In our spray gun the trigger lifts the paint needle through a cross pin. Please design that pin.

The trigger is a steel channel with cheeks 1.52 mm thick and 22 mm over their outsides, each with a 7.1 mm hole. Midway between the cheeks the 3 mm needle passes straight through the pin. Behind the pin a brass collar, 8.45 mm across, sits on the needle; the pin pushes on its flat face.

The trigger swings 14.5° in all, and the pin's centre then wanders up to 0.34 mm to each side of the needle's axis. The needle must never bind, even if the pin turns with the trigger.

A hard squeeze puts 460 N on the pin, shared by the two cheeks. Paint mist and thinner reach it. It must come out with simple tools. 20,000 pieces a year.

The needle's hole governs everything. If the pin turns with the trigger, half the swing lifts the hole's edges by 3.5 × tan 7.25° = 0.44 mm, and the wander adds 0.34 mm. A 4.7 mm hole gives the needle 0.85 mm all round.

That hole takes most of the middle of a 6.95 mm pin. At 460 N the bending there is about 1,600 N·mm on the 4.3 mm³ that is left, or 370 MPa. Soft stainless would bend, so the pin is 420 stainless, hardened to 48 HRC, which also resists wear against the collar. It is passivated.

The blank is cold-headed from wire, which suits the volume, and cross-drilled before hardening. A low 8.8 mm head holds one side. On the other a groove takes a standard 6 mm E-clip, 22.4 mm from the head, which leaves 0.4 mm of end play on the trigger.

CAD program (OpenSCAD, mm):

```openscad
// Needle pin.

$fn = 96;

TRIGGER_HALF = 11;
PIN_D = 6.95;
HEAD_D = 8.8;
GROOVE_D = 6;
CLIP = 0.7;
PIN_HEAD = 2;
PIN_GRIP = 2 * TRIGGER_HALF + 0.4;
PIN_L = 25;
NEEDLE_PASS_D = 4.7;

HEAD_CHAMFER = 0.6;
TIP_CHAMFER = 0.4;
eps = 0.01;

// Head and shank
module pin() {
    rotate_extrude()
        polygon([
            [0, -PIN_HEAD],
            [HEAD_D / 2 - HEAD_CHAMFER, -PIN_HEAD],
            [HEAD_D / 2, -PIN_HEAD + HEAD_CHAMFER],
            [HEAD_D / 2, 0],
            [PIN_D / 2, 0],
            [PIN_D / 2, PIN_L - TIP_CHAMFER],
            [PIN_D / 2 - TIP_CHAMFER, PIN_L],
            [0, PIN_L]
        ]);
}

// Clip groove
module pin_groove() {
    translate([0, 0, PIN_GRIP])
        linear_extrude(CLIP + 0.05)
            difference() {
                circle(d = HEAD_D);
                circle(d = GROOVE_D);
            }
}

// Cross hole for the needle
module needle_pass() {
    translate([0, 0, TRIGGER_HALF])
        rotate([0, 90, 0])
            cylinder(d = NEEDLE_PASS_D, h = PIN_D + 2 * eps, center = true);
}

difference() {
    pin();
    pin_groove();
    needle_pass();
}
```
